- Carries the motor of a tilting drone rotor at the inner ends of four spokes.
- Datum: rotor axis.
- Motor: foot 30 mm across, M3 threads at (±8, 0) and (0, ±9.5). The end of its 4 mm shaft must turn free. Its foot has air holes at 12 mm radius on the diagonals.
- Spokes: 2 mm thick, at 30, 150, 210 and 330 degrees. They push on from outside, and each needs a stop at 23 mm radius. Their jaws reach inward to 15 mm below the seat and 18 mm above it.
- Loads: 9.8 N of thrust along the axis, in any attitude, and 0.11 N m of torque.
- The motor is cooled by air alone.
- Quantity: twenty a year.

With the spokes close round the motor, thrust crosses only 8 mm from the foot's edge to a spoke's stop, 2.45 N at each. A flat disc of 2 mm FR4 is enough, drilled and routed.

It is 50 mm across, and four edge notches, 2 mm deep, put the stops at 23 mm radius. They are 2.3 mm wide, which leaves 0.3 mm for adhesive, with relieved corners for the square spokes. The motor's torque is 0.11 / (4 × 0.023) = 1.2 N on each notch.

Four 3.4 mm holes take the motor's screws from below. The 7 mm centre hole frees the shaft's end. Between the screws, four 7.5 mm holes at 10.5 mm radius lie under the foot's air holes and feed them. Four 3 mm holes lie farther out.

The model, in CadQuery:

```python
"""Motor seat."""

import math
import cadquery as cq

THIN_SHEET = 2
SLOT_PLAY = 0.3  # for the sheet's thickness and the cut; epoxy fills it
ROUTER_R = 0.6  # inside corners; those that take a square edge are relieved
M3_CLEAR = 3.4
SPOKE_ANGLES = (30, 150, 210, 330)
SEAT_D = 50
SEAT_NOTCH = 2
MOTOR_HOLES = [(8, 0), (-8, 0), (0, 9.5), (0, -9.5)]  # 16 x 19 motor base


def polar(radius, angle):
    return radius * math.cos(math.radians(angle)), radius * math.sin(math.radians(angle))


def spoke_notch(radius, depth):
    """Router cuts into the corners of a notch, so that a square edge seats in it."""
    half = (THIN_SHEET + SLOT_PLAY) / 2
    return (
        cq.Workplane("XY")
        .moveTo(radius, 0)
        .rect(2 * depth, 2 * half)
        .extrude(THIN_SHEET)
        .pushPoints([(radius - depth, side * (half - ROUTER_R / 2)) for side in (1, -1)])
        .circle(ROUTER_R)
        .extrude(THIN_SHEET)
    )


seat = (
    cq.Workplane("XY")
    .circle(SEAT_D / 2)
    .circle(3.5)  # room for the shaft's end
    .extrude(THIN_SHEET)
    .pushPoints(MOTOR_HOLES)
    .circle(M3_CLEAR / 2)
    .cutBlind(THIN_SHEET)
    .pushPoints([polar(20.5, 48 + a) for a in (0, 84, 180, 264)])
    .circle(3 / 2)
    .cutBlind(THIN_SHEET)
    .pushPoints([polar(10.5, 45 + 90 * k) for k in range(4)])
    .circle(7.5 / 2)  # cooling air
    .cutBlind(THIN_SHEET)
)

notch = spoke_notch(SEAT_D / 2, SEAT_NOTCH)
for angle in SPOKE_ANGLES:
    seat = seat.cut(notch.rotate((0, 0, 0), (0, 0, 1), angle))

result = seat
```
